A robot's encoders keep their position from two lithium cells. This lid closes the opening through which the cells are changed, and carries them on its inner side, so that they come out with it.

Taking the opening's centre as datum: it is 38 wide and 82 high in a steel plate, with M4 threads at ±24 across and ±44 up. A flat rubber seal lies between. The cell holder is 77 × 34, has two M3 fixings 68 apart, and stands on 10 mm standoffs that press into Ø4.2 holes, flush with the lid's outer face. Screw heads of Ø8.5 stand on the plate 36 to one side of centre, 55 above and below.

Water jets strike it. We build 300 a year.

The holder has to pass through the opening, so it stands upright on the centre line. That leaves 2 mm at each side and 2.5 at each end. Its two standoffs go into reamed holes at ±34. Their threads are open to the outside, so the holder's screws are set in threadlocker, which also seals them.

The outline is 60 × 100 with 6 mm corners. It overlaps the opening by 11 mm at the sides and 9 at top and bottom for the seal, and stays clear of the neighbouring screw heads. Four Ø4.5 holes meet the M4 threads.

I use 3 mm S235, laser cut. The lid is flat and needs no tool. Powder coat protects it, with the standoff holes masked so that the press fit stays true.

The part in CadQuery (millimetres):

```python
"""Battery lid."""

import cadquery as cq

CLEAR = {3: 3.4, 4: 4.5, 5: 5.5, 6: 6.6, 8: 9, 10: 11, 12: 13.5, 14: 15.5}

PLATE_THICK = 3
LID = (60, 100, 6)
LID_PITCH = (48, 88)
HOLDER_PITCH = 68
HOLDER_SPOTS = [(0, side * HOLDER_PITCH / 2) for side in (-1, 1)]

long, wide, corner = LID
lid = (
    cq.Workplane("XY")
    .box(long, wide, PLATE_THICK, centered=(True, True, False))
    .edges("|Z")
    .fillet(corner)
    .faces(">Z")
    .workplane(origin=(0, 0, PLATE_THICK))
    .rarray(*LID_PITCH, 2, 2)
    .hole(CLEAR[4])
    .faces(">Z")
    .workplane(origin=(0, 0, PLATE_THICK))
    .pushPoints(HOLDER_SPOTS)
    .hole(4.2)  # standoff holes
)

result = lid
```
